A breaker's cam shaft runs at its rear end in a needle bearing, which a 5 mm steel plate has to carry. The bearing needs a housing.
- Bearing: drawn cup, 26 mm outside and 12 wide, pressed in. Its thin shell takes its shape from the bore and must be supported over its whole width.
- Plate: bored 32 mm.
- Behind the plate, a crank turns 3.2 mm from its rear face.
- In front, the cam's face is 22 mm from that same rear face.
- Load: about 4,000 N radially while the closing spring is charged; the shaft turns once per operation, 10,000 times.
- Dry, inside a box.
- 1,500 a year.

Pressed straight into the plate, the cup would have 7 of its 12 mm unsupported. A turned sleeve gives it a full bore, 16 mm long.

C45 is stiff enough for a wall of 3 mm. Seat and bore are turned in one chucking, so they run true to each other. The zinc plating is masked where it would spoil a fit.

The 0.05 mm press closes the bore by about 0.03 mm where the plate grips, and that is roughly the needles' whole running clearance. So the bore is turned 0.1 mm under size, and reamed to 26 N7 once the sleeve sits in its plate, before the cup goes in. The model has the bore as it is turned, at 25.9 mm.

The sleeve is pressed in from the rear. Its front part is 31.5 mm across and enters freely before the 32.05 mm seat starts to grip. With 0.5 mm of play in a 5 mm plate it can still lean by nearly 5°, so a flat ram on the flange has to press it in square. A sharp front edge on the seat would shave the plate's bore, so it has a 45° chamfer of 0.275 mm, the whole step down to the front part. With 0.25 mm, a ledge of 0.025 mm would be left to catch on the plate when the sleeve lies to one side of its play. The 0.5 mm by which the seat is longer than the plate is thick leaves room for the chamfer. A 38 mm flange, 3 mm thick, stops it on the plate and leaves 0.2 mm to the crank.

With the cup in the middle of the bore, the load acts only 2.5 mm from the plate's mid-plane, so it hardly tips the sleeve. Both ends of the bore have 0.5 mm chamfers to lead the cup in, of which the reamer leaves 0.45 mm.

The part in CadQuery (millimetres):

```python
"""Bearing housing."""

import cadquery as cq

NEEDLE_CUPS = {12: (16, 10, 1.5, 22), 14: (20, 12, 2, 19), 16: (22, 12, 2, 22), 20: (26, 12, 2, 26)}  # HK1210, HK1412, HK1612, HK2012, by shaft: outside, wide, needle, count
PLATE_T = 5
CAM_SHAFT_D = 20
HOUSING_D = 32
HOUSING_L = 16
HOUSING_FLANGE = 3
REAMING = 0.1  # the bore is turned so much under size, and reamed once the sleeve sits in its plate


def flanged_housing(d, grip, bore):
    """Pressed into its plate up to the flange."""
    return (
        cq.Workplane("XY", origin=(0, 0, -PLATE_T - 0.5))
        .circle((d + grip) / 2)
        .extrude(PLATE_T + 0.5)
        .faces("<Z").edges().chamfer((grip + 0.5) / 2)  # leads the seat in, from the front part's diameter up
        .faces("<Z").workplane()
        .circle((d - 0.5) / 2)
        .extrude(HOUSING_L - HOUSING_FLANGE - PLATE_T - 0.5)
        .faces(">Z").workplane()
        .circle(d / 2 + HOUSING_FLANGE)
        .extrude(HOUSING_FLANGE)
        .faces(">Z").workplane()
        .hole(bore)
    )


housing = flanged_housing(HOUSING_D, 0.05, NEEDLE_CUPS[CAM_SHAFT_D][0] - REAMING)
housing = housing.faces("<Z or >Z").edges().chamfer(0.5)

result = housing
```
